In an arm exoskeleton this part joins a hanging arm plate to the sleeve round the upper arm, and holds a motor's ledge. All sizes are outward or down from the shoulder centre. The plate, 36 mm wide and 8 thick, has its inner face at 85 mm and ends 136 mm down; the sleeve's flat is at 65. Both take M5 screws at 86 and 126 mm down, 7 mm either side of the middle, and 4 mm dowels at 106 and 133. The ledge's top is 146 mm down, with M5 threads 100 mm out at 7 mm either side and 4 mm dowels 92 mm out at 13. A ring of 77 mm radius turns below, its top 144 mm down, with M3 button heads 1.65 mm high on it. Its end-stop blocks, 68 to 77 mm from the arm's axis and reaching up to 134 mm down, strike this part's sides at 18 mm from the middle with 40 N m. The arm brings 80 N m. Two a year.

The neighbours leave 20 mm between plate and sleeve, so the body is a block 20 mm thick, 36 wide and 94 high, milled from 6061 plate. Four M5 screws clamp plate, block and sleeve in one go. When 80 N m pulls the sleeve away from the plate, the upper screws carry about 0.8 kN each.

The ring turns just below. I end the body 141 mm down, 3 mm above it and 1.35 mm above its screw heads. The end-stop blocks then meet the flat sides over 7 mm of height and about 9 mm of width: 40 N m at 72 mm is 550 N, or 9 MPa.

The ledge lies lower than the ring's top, so the foot must pass outside the ring. It is 6 mm thick and starts 79 mm out, 2 mm beyond the ring, and reaches to 107 mm with its screws and dowels. Its top, 140 mm down, runs 4 mm under the plate's end.

Three 7 mm cross holes pass clear of the fixings, and an 18 x 12 mm eye goes through near the top.

The part in FreeCAD (millimetres):

```python
"""Saddle."""

import FreeCAD as App
import Part
from FreeCAD import Vector

CLEARANCE = {2.5: 2.9, 3: 3.4, 4: 4.5, 5: 5.5, 6: 6.6, 8: 9, 10: 11}
ARM_X = (-93, -85)
ARM_HALF = 18
SADDLE_FLAT, SADDLE_Z, SADDLE_FOOT_X, SADDLE_FOOT_T = -65, (-141, -47), (-107, -79), 6
LEDGE_Z = (-156, -146)
SADDLE_HOLES, SADDLE_EYE = [(-78, -76), (-78, -96), (-78, -116)], (-59, 18, 12)  # eye: middle, height, width
X, Y, Z = Vector(1, 0, 0), Vector(0, 1, 0), Vector(0, 0, 1)

# diameter, length, way, places
# screws: under the head; dowels: at their middle
BOTH = (-1, 1)
SADDLE_SCREWS = (5, 30, -X, [Vector(ARM_X[0] + 3.5, 7 * s, z) for s in BOTH for z in (-86, -126)])
SADDLE_DOWELS = (4, 28, X, [Vector(-75, 0, z) for z in (-106, -133)])
LEDGE_SCREWS = (5, 16, Z, [Vector(-100, 7 * s, LEDGE_Z[1] + SADDLE_FOOT_T) for s in BOTH])
LEDGE_DOWELS = (4, 10, Z, [Vector(-92, 13 * s, LEDGE_Z[1]) for s in BOTH])


def drill(places, way, d, depth):
    """A round hole at each place, going down against way."""
    return [Part.makeCylinder(d / 2, depth, p, -way) for p in places]


def clear(screws):
    """Clearance holes."""
    d, length, way, places = screws
    return drill(places, way, CLEARANCE[d], length + 1)


def ream(pins, through=0):
    """Dowel holes, on both sides of the joint."""
    d, length, way, places = pins
    half = length / 2 + 1 + through
    return drill([p + way * half for p in places], way, d, 2 * half)


def outline(*corners):
    """A prism across the arm from corners in (x, z); a third number rounds that corner."""
    points = [Vector(c[0], -ARM_HALF, c[1]) for c in corners]
    solid = Part.Face(Part.makePolygon(points + points[:1])).extrude(Y * (2 * ARM_HALF))
    for c in corners:
        if len(c) > 2:
            middle = Vector(c[0], 0, c[1])
            edges = [e for e in solid.Edges if e.CenterOfMass.distanceToPoint(middle) < 0.01]
            solid = solid.makeFillet(c[2], edges)
    return solid


def slot(x, z, height, width):
    """An upright slot across the arm."""
    r, h, y = width / 2, (height - width) / 2, -ARM_HALF
    a, b = Vector(x - r, y, z - h), Vector(x + r, y, z - h)
    c, d = Vector(x + r, y, z + h), Vector(x - r, y, z + h)
    wire = Part.Wire([
        Part.Arc(a, Vector(x, y, z - h - r), b).toShape(),
        Part.LineSegment(b, c).toShape(),
        Part.Arc(c, Vector(x, y, z + h + r), d).toShape(),
        Part.LineSegment(d, a).toShape(),
    ])
    return Part.Face(wire).extrude(Y * (2 * ARM_HALF))


foot = LEDGE_Z[1] + SADDLE_FOOT_T
saddle = outline((ARM_X[1], SADDLE_Z[1], 3), (SADDLE_FLAT, SADDLE_Z[1], 6), (SADDLE_FLAT, SADDLE_Z[0]), (SADDLE_FOOT_X[1], SADDLE_Z[0]),
                 (SADDLE_FOOT_X[1], LEDGE_Z[1]), (SADDLE_FOOT_X[0], LEDGE_Z[1]), (SADDLE_FOOT_X[0], foot), (ARM_X[1], foot, 4.2))

holes = [slot((ARM_X[1] + SADDLE_FLAT) / 2, *SADDLE_EYE)]
holes += drill([Vector(x, -ARM_HALF, z) for x, z in SADDLE_HOLES], -Y, 7, 2 * ARM_HALF)
holes += clear(SADDLE_SCREWS)
holes += clear(LEDGE_SCREWS)
holes += ream(SADDLE_DOWELS)
holes += ream(LEDGE_DOWELS, through=1)

result = saddle.cut(holes).removeSplitter()
Part.show(result)
```
